Above a carousel's access opening, a cover hides the raised door and its rope pulleys, and carries the door's lock.

Depths run forward from the cabinet's front, heights from the floor:

- Opening: 2,915 mm wide between two jambs, each of which may stand 3 mm off its place.
- Door and pulleys reach up to 36 mm in front of the cabinet, and up to 2,225 mm high. Only the door's catch, in the middle, reaches 50 mm, and it never comes below 1,684 mm; the door's grip reaches 47 mm, and never rises above 1,571 mm.
- Each jamb has a 6 mm pin pointing inward, at 55 mm depth and 2,050 mm height, and a slotted tab under 1,605 mm, for a 4.8 mm tapping screw from below, 22 mm in from the jamb and also at 55 mm depth.
- A light's cable comes through the right jamb at 1,640 mm.
- Lock: 19 mm barrel with 16 mm flats, in the middle at 1,700 mm.
- A keeper, 140 mm long, is spot-welded inside the face, in the middle from 1,640 to 1,690 mm. The shut door's catch hooks over it.
- A light bar is stuck on underneath.
- Below the opening a counter, at 1,000 mm, reaches 320 mm out.
- It must come off for service without tools above head height, and gather no clutter on top.
- 300 a year.

The cover is one folded sheet, 2,909 mm long, which leaves 3 mm at each jamb for their tolerance. Its face stands 70 mm proud, clear of door and pulleys. At 2,260 mm it slopes back at 45° to the cabinet, so nothing can be put down on it.

DC01 of 1.5 mm holds this length because the face is folded on all four sides: a 26 mm return below, the slope above and 26 mm sides. The sides start at 1,660 mm, above the light's cable.

For service, each side has an L-shaped slot, open to the rear. With the door raised, so that its catch is off the keeper, two fitters, one at each end, lift the hood by 10 mm and pull it off the pins. At 27 kg and 2.9 m long, it is too much for one at that height. Before that, only two screws come out, from below at 1,605 mm, into 3.8 mm pilot holes in the return. The light's cable still ties the hood to the right jamb: it needs a plug between the two, and 700 mm of slack, pushed back into the jamb. Both fitters have their hands full, so they first stand the hood on the counter, 605 mm lower, with a blanket under the light bar. Then one steadies it and the other parts the plug.

The lock's hole has two flats, so the barrel can't turn. A 6 mm hole feeds the light. It is laser-cut, then folded, the long folds first and the sides last.

The model, in FreeCAD:

```python
"""Hood. x runs from the opening's middle, y from the cabinet's front into the cabinet, so that depths before it are negative, and z up from the floor."""

import math
import FreeCAD as App
import Part
from FreeCAD import Vector

LONG_BEND = 5
COVER_BEND = 3
PILOT = 3.8
LOCK_D = 19
LOCK_FLATS = 16
LOCK_PLAY = 0.3
OPENING = {-1: -1545, 1: 1370}
OPENING_W = OPENING[1] - OPENING[-1]
PROUD = 70
FIT = 3  # each jamb may stand this far off its place: the gaps at the hood's ends and the tabs' slots take it up
HOOD_HALF = OPENING_W / 2 - FIT
COVER_T = 1.5
COVER_RETURN = 26
HOOD_LOW, HOOD_KNEE, HOOD_BACK, HOOD_LOCK_Z = 1605, 2260, 6, 1700
HOOD_SIDE_Z = 1660
HOOD_PIN_Z = 2050
HOOD_SLOT = 7
HOOD_LIFT = 10
UNDER_SCREW_U = -22
INNER_SCREW_Y = -55
LIGHT_Y = 17 - PROUD
LIGHT_FEED = 70


def rounded(points, radii):
    """The face within the points, each corner rounded to its radius; 0 keeps it sharp."""
    corners = []
    for i, (p, r) in enumerate(zip(points, radii)):
        if r == 0:
            corners.append([p])
            continue
        u = (points[i - 1] - p).normalize()
        v = (points[(i + 1) % len(points)] - p).normalize()
        half = u.getAngle(v) / 2
        reach = r / math.tan(half)
        middle = p + (u + v).normalize() * (r / math.sin(half) - r)
        corners.append([p + u * reach, middle, p + v * reach])
    edges = []
    for i, corner in enumerate(corners):
        edges.append(Part.LineSegment(corners[i - 1][-1], corner[0]).toShape())
        if len(corner) == 3:
            edges.append(Part.Arc(*corner).toShape())
    return Part.Face(Part.Wire(edges))


def bent(points, t, r):
    """The section of a sheet, t thick, that lies left of the line through the points and folds to the left; r is the inside radius."""
    near = [Vector(x, y, 0) for x, y in points]
    ways = [(b - a).normalize() for a, b in zip(near, near[1:])]
    lefts = [Vector(-w.y, w.x, 0) for w in ways]
    far = [near[0] + lefts[0] * t]
    for p, m, n in zip(near[1:], lefts, lefts[1:]):
        far.append(p + (m + n) * (t / (1 + m.dot(n))))
    far.append(near[-1] + lefts[-1] * t)
    folds = len(points) - 2
    return rounded(near + far[::-1], [0] + [r + t] * folds + [0, 0] + [r] * folds + [0])


def channel(width, leg, t, r):
    """A U with its back on the x axis, centred, and its legs toward +y."""
    return bent([(-width / 2, leg), (-width / 2, 0), (width / 2, 0), (width / 2, leg)], t, r)


SLOPE = [(-PROUD, HOOD_KNEE), (-HOOD_BACK, HOOD_KNEE + PROUD - HOOD_BACK)]
SIDES_TOP = HOOD_KNEE - 6  # the side folds end here, at a relief

t = COVER_T

# about the opening's middle; it hooks over two pins and is screwed to two tabs from below
section = bent([*SLOPE[::-1], (-PROUD, HOOD_LOW), (COVER_RETURN - PROUD, HOOD_LOW)], t, LONG_BEND)
section.Placement = App.Placement(Vector(-HOOD_HALF, 0, 0), App.Rotation(Vector(1, 1, 1), 120))  # x to y, y to z
hood = section.extrude(Vector(2 * HOOD_HALF, 0, 0))

relief = t + COVER_BEND
for k in (-1, 1):
    hood = hood.cut(Part.makeBox(2 * relief, 2 * t, SIDES_TOP - HOOD_SIDE_Z + 2 * t,
                                 Vector(k * HOOD_HALF - relief, -PROUD - t, HOOD_SIDE_Z - t)))

sides = channel(2 * HOOD_HALF, COVER_RETURN, t, COVER_BEND).extrude(Vector(0, 0, SIDES_TOP - HOOD_SIDE_Z))
sides.translate(Vector(0, -PROUD, HOOD_SIDE_Z))
hood = hood.fuse(sides).removeSplitter()

# the pins' slots, open toward the cabinet at their lower ends
x, y, r = -OPENING_W, INNER_SCREW_Y, HOOD_SLOT / 2
low, high = HOOD_PIN_Z - HOOD_LIFT, HOOD_PIN_Z
d = r * math.sqrt(0.5)
mouth = [
    Vector(x, y, low - r),
    Vector(x, y + COVER_RETURN, low - r),
    Vector(x, y + COVER_RETURN, low + r),
    Vector(x, y + r, low + r),
    Vector(x, y + r, high),
]
slot = Part.Wire([
    *[Part.LineSegment(a, b).toShape() for a, b in zip(mouth, mouth[1:])],
    Part.Arc(mouth[-1], Vector(x, y, high + r), Vector(x, y - r, high)).toShape(),
    Part.LineSegment(Vector(x, y - r, high), Vector(x, y - r, low)).toShape(),
    Part.Arc(Vector(x, y - r, low), Vector(x, y - d, low - d), mouth[0]).toShape(),
])
hood = hood.cut(Part.Face(slot).extrude(Vector(2 * OPENING_W, 0, 0)))

for k in (-1, 1):
    hood = hood.cut(Part.makeCylinder(PILOT / 2, 3 * t, Vector(k * (OPENING_W / 2 + UNDER_SCREW_U), INNER_SCREW_Y, HOOD_LOW - t)))
hood = hood.cut(Part.makeCylinder(6 / 2, 3 * t, Vector(OPENING_W / 2 - LIGHT_FEED, LIGHT_Y, HOOD_LOW - t)))

# Double-D hole, in which a barrel can't turn.
barrel = Part.makeCylinder((LOCK_D + LOCK_PLAY) / 2, 3 * t, Vector(0, -PROUD - t, HOOD_LOCK_Z), Vector(0, 1, 0))
flats = Part.makeBox(LOCK_FLATS + LOCK_PLAY, 5 * t, 2 * LOCK_D,
                     Vector(-(LOCK_FLATS + LOCK_PLAY) / 2, -PROUD - 2 * t, HOOD_LOCK_Z - LOCK_D))
hood = hood.cut(barrel.common(flats))

result = hood.removeSplitter()
Part.show(result)
```
